- 3,600 a year, for a tracked chassis that runs on pairs of these wheels.
- The wheel rolls on the inside of a rubber track. The track's surface lies 70 mm from the axle's centre.
- Datum: the middle of the running surface. Guide teeth pass 23 mm inboard of it, and the track's edge lies 25 mm outboard.
- It turns on two 6205 bearings (25 × 52 × 15 mm) on a fixed axle. The axle's shoulder is 32 mm inboard, and the clamping washer 20 mm outboard.
- A 22 mm spacer of 38.1 mm diameter stands between the inner rings, and the wheel must keep it near the centre.
- Worst load, at the rim: 3.7 kN radial with 2.6 kN sideways.
- Up to 86 rpm, in mud, water and grit.

This volume pays for a pattern, so the wheel is sand-cast and only rim, hub ends and bore are turned. The rim is 40 mm wide, which leaves 3 mm to the guide teeth.

Three spokes, 10 mm thick and 20 mm deep along the axle, join rim and hub. If one spoke takes the whole side force, its root sees 2,590 × 37 / 640 = 150 MPa, and the radial load adds up to 37. That is too near the strength of common grey iron, so I use ductile iron. Spokes, hub and the rim's inside are drafted 2° from a parting at the rim's middle.

The hub is 52 mm long, which sets the bearings' centres 37 mm apart. The outer one then carries up to 7.35 kN, just inside its static rating of 7.8 kN. A 40 mm land between the seats centres the spacer. One seat is 0.2 mm deeper than its bearing needs, so the axle's nut clamps the spacer and not the balls.

The part in CadQuery (millimetres):

```python
"""Road wheel."""

import math
import cadquery as cq

LEAD_IN = 1
WHEEL_D, RIM_W, RIM_T, RIM_MID = 140, 40, 7, 65  # RIM_MID: from the middle of the track
HUB_D, HUB_W, SPOKES, SPOKE_W, SPOKE_H, SPOKE_TOP = 66, 52, 3, 10, 20, 7
DRAFT, CAST_HOLE, CAST_FILLET = 2, 35, 2.5
BEARING_D = 52
BEARING_W = 15
SEAT_D = BEARING_D - 0.02
SEAT_LAND_D = 40
SEAT_SPARE = 0.2  # the second bearing stops on the spacer, so that the nut doesn't load the balls
AXLE_COLLAR = 33
HUB_IN = AXLE_COLLAR - RIM_MID  # the hub's faces, from the middle of the rim
HUB_OUT = HUB_IN + HUB_W


def turned(points):
    """A half section of (radius, z) points, revolved about z."""
    return cq.Workplane("XZ").polyline(points).close().revolve(360, (0, 0, 0), (0, 1, 0))


def lean(depth):
    return depth * math.tan(math.radians(DRAFT))


def bearing_bore(z0, z1):
    """Two bearing seats, each with a lead-in, and the land between them, as (radius, z)."""
    r, land, floor = SEAT_D / 2, SEAT_LAND_D / 2, z1 - BEARING_W - SEAT_SPARE
    return [
        (r + LEAD_IN / 2, z1),
        (r, z1 - LEAD_IN),
        (r, floor),
        (land, floor),
        (land, z0 + BEARING_W),
        (r, z0 + BEARING_W),
        (r, z0 + LEAD_IN),
        (r + LEAD_IN / 2, z0),
    ]


def cast_hole(z0, z1):
    """The hole that the sand leaves in a hub, narrowest at the parting, as (radius, z)."""
    return [(CAST_HOLE / 2 + lean(abs(z)), z) for z in (z1, 0, z0)]


def road_wheel_casting():
    """Rim, spokes and hub, drafted both ways from the middle of the rim."""
    rim, inside, half, hub = WHEEL_D / 2, WHEEL_D / 2 - RIM_T, RIM_W / 2, HUB_D / 2
    body = turned([(inside, 0), (inside + lean(half), -half), (rim, -half), (rim, half), (inside + lean(half), half)])
    body = body.union(
        turned([(hub - lean(-HUB_IN), HUB_IN), (hub, 0), (hub - lean(HUB_OUT), HUB_OUT), *cast_hole(HUB_IN, HUB_OUT)])
    )
    top, bottom, thin = SPOKE_TOP, SPOKE_TOP - SPOKE_H, SPOKE_W / 2
    spoke = (
        cq.Workplane("YZ", origin=(hub - 4, 0, 0))
        .polyline([
            (thin, 0),
            (thin - lean(top), top),
            (lean(top) - thin, top),
            (-thin, 0),
            (-thin - lean(bottom), bottom),
            (thin + lean(bottom), bottom),
        ])
        .close()
        .extrude(inside - hub + 7)
    )
    for k in range(SPOKES):
        body = body.union(spoke.rotate((0, 0, 0), (0, 0, 1), 360 * k / SPOKES))

    def at_spoke_end(edge):
        """The curved edges where a spoke meets the hub or the rim, without the parting line."""
        z = edge.Center().z
        return edge.geomType() != "LINE" and bottom - 0.1 < z < top + 0.1 and abs(z) > 1

    return body.edges().filter(at_spoke_end).fillet(CAST_FILLET)


result = (
    road_wheel_casting()
    .edges("%CIRCLE")
    .filter(lambda e: abs(e.radius() - WHEEL_D / 2) < 0.01)
    .chamfer(LEAD_IN)
    .cut(turned([(0, HUB_OUT), *bearing_bore(HUB_IN, HUB_OUT), (0, HUB_IN)]))
)
```
